Under a furnace shutter's lift plate, one block must stop the closing arm and also guide the pin that locks the parked arm. In mm from the swing axis and down from the plate's underside, M4 screws come through the plate at (54, 14) and (54, 37); the arm's Ø10 urethane pad lands at (49.6, 18.9), 32 down, at 23° to the y axis with about 740 N, on a striker that spans 19 to 41 down. The Ø7.92 pin slides along x at y 25.5, 27 down, with its tip at x 45 when drawn back and 35 when locked, followed by a lock nut 8.1 across corners that comes forward to x 59, while the crank's tail ends at x 43 when parked; 120 a year, in a clean room.

The block takes a blow and a sliding pin, so I mill it from 6061 and hard anodise it against the pin's wear. It is 18 x 33 x 48, and its face at x 45 clears the parked tail by 2.

A jaw 31 high opens toward the arm. The striker enters with 4 mm free below and 5 above. Since the pad arrives at 23°, a Ø12 seat is milled square to it; a straight floor would load one edge of the pad. The floor stands 3 mm further out there, because otherwise more than half the seat would miss the metal.

The pin's bore is Ø8 and 12 long. Behind it a pocket Ø9 x 6 takes the lock nut.

The blow comes at 23°, so it tips the block toward its back edge with 740 N x cos 23° = 680 N, and toward its face at x 45 with 740 N x sin 23° = 290 N. That face is 9 mm from both screws, which together pull 290 N x 32 / 9 = 1030 N. The back edge is 28 mm from the front screw and 5 from the rear one, so the front one takes (680 N x 32 - 1030 N x 5) / 23 = 720 N and the rear one 310 N. Both M4 threads are 8 deep.

The model, in FreeCAD:

```python
"""Lock block. Its origin is the middle of its underside, at x 54 and y 25.5 from the swing axis and 48 below the lift plate; z points up.

The Z constants are heights in the shutter, where the lift plate's underside is at 150.
"""

import math
import FreeCAD as App
import Part
from FreeCAD import Vector

PITCH = {2: 0.4, 3: 0.5, 4: 0.7, 5: 0.8, 6: 1, 8: 1.25}
BLIND = {2: 5, 3: 7, 4: 8, 5: 8.5, 6: 10}  # the usual depth of a blind thread
CORNER = 5.5
SWING = 75
LIFT_Z = 150
DRIVE_Z = 123
STOP_PAD = 6
STRIKER_ANGLE = -52
STRIKER_Y = -11
STRIKER_Z = 109
STRIKER_GAP = 9
STRIKER_BOLT = (53, 9)
LOCK_Y = 25.5
LOCK_PIN_D = 8
LOCK_NUT_ROOM = (9, 6)  # in the block, for the pin's lock nut: across, deep
LOCK_BLOCK_X, LOCK_BLOCK_T, LOCK_BLOCK_W, LOCK_BLOCK_Z, LOCK_BLOCK_SCREWS = 54, 18, 33, 102, 23
JAW_Y, JAW_Z, JAW_H, JAW_TAP_Y = 19.5, 105, 31, 13  # the gap in the block that the striker runs into
ANVIL_Y, ANVIL_T, ANVIL_SEAT, ANVIL_DEPTH = 16.5, 14, 12, 6  # a step in the jaw's floor, spot-faced square to the closed pad
X, Y, Z = Vector(1, 0, 0), Vector(0, 1, 0), Vector(0, 0, 1)


def pos(x, y, z):
    return App.Placement(Vector(x, y, z), App.Rotation())


def turn(axis, angle):
    return App.Placement(Vector(0, 0, 0), App.Rotation(axis, angle))


STRIKER = turn(Z, STRIKER_ANGLE) * pos(0, STRIKER_Y, STRIKER_Z) * turn(X, 90)
STOP_BOLT = STRIKER * pos(*STRIKER_BOLT, STOP_PAD - STRIKER_GAP)
LOCK_BLOCK = pos(LOCK_BLOCK_X, LOCK_Y, LOCK_BLOCK_Z)
ANVIL = LOCK_BLOCK.inverse() * turn(Z, SWING) * STOP_BOLT * pos(0, 0, ANVIL_DEPTH - STOP_PAD)  # the spot face's mouth, in the lock block


def drill(d, depth, at, way):
    """A hole from a point on a face, into the block."""
    return Part.makeCylinder(d / 2, depth, at, way)


def tap(d, at, way):
    """A blind thread, its core hole two pitches deeper."""
    depth = BLIND[d]
    return [drill(d, depth, at, way), drill(d - PITCH[d], depth + 2 * PITCH[d], at, way)]


def lock_block_side(floor_y):
    """The block from the side, with its jaw's floor at that y."""
    floor, lip = floor_y - LOCK_Y, JAW_Z - LOCK_BLOCK_Z
    w, h = LOCK_BLOCK_W / 2, LIFT_Z - LOCK_BLOCK_Z
    top = lip + JAW_H
    inner = floor - CORNER
    bend = CORNER * math.sqrt(0.5)

    def p(y, z):
        return Vector(-LOCK_BLOCK_T / 2, y, z)

    outline = Part.makePolygon([p(inner, lip), p(-w, lip), p(-w, 0), p(w, 0), p(w, h), p(-w, h), p(-w, top), p(inner, top)])
    # jaw
    upper = Part.Arc(p(inner, top), p(inner + bend, top - CORNER + bend), p(floor, top - CORNER)).toShape()
    back = Part.LineSegment(p(floor, top - CORNER), p(floor, lip + CORNER)).toShape()
    lower = Part.Arc(p(floor, lip + CORNER), p(inner + bend, lip + CORNER - bend), p(inner, lip)).toShape()
    return Part.Face(Part.Wire(outline.Edges + [upper, back, lower]))


block = lock_block_side(JAW_Y).extrude(X * LOCK_BLOCK_T)
block = block.fuse(lock_block_side(ANVIL_Y).extrude(X * ANVIL_T)).removeSplitter()

holes = [drill(ANVIL_SEAT, ANVIL_DEPTH, ANVIL.Base, ANVIL.Rotation.multVec(-Z))]
pin = Vector(LOCK_BLOCK_T / 2, 0, DRIVE_Z - LOCK_BLOCK_Z)
holes.append(drill(LOCK_PIN_D, LOCK_BLOCK_T, pin, -X))
holes.append(drill(*LOCK_NUT_ROOM, pin, -X))
for y in (LOCK_BLOCK_SCREWS / 2, -LOCK_BLOCK_SCREWS / 2):
    holes += tap(4, Vector(0, y, LIFT_Z - LOCK_BLOCK_Z), -Z)
holes.append(drill(3, JAW_Z - LOCK_BLOCK_Z + CORNER, Vector(0, JAW_TAP_Y - LOCK_Y, 0), Z))

for hole in holes:
    block = block.cut(hole)

result = block.removeSplitter()
Part.show(result)
```
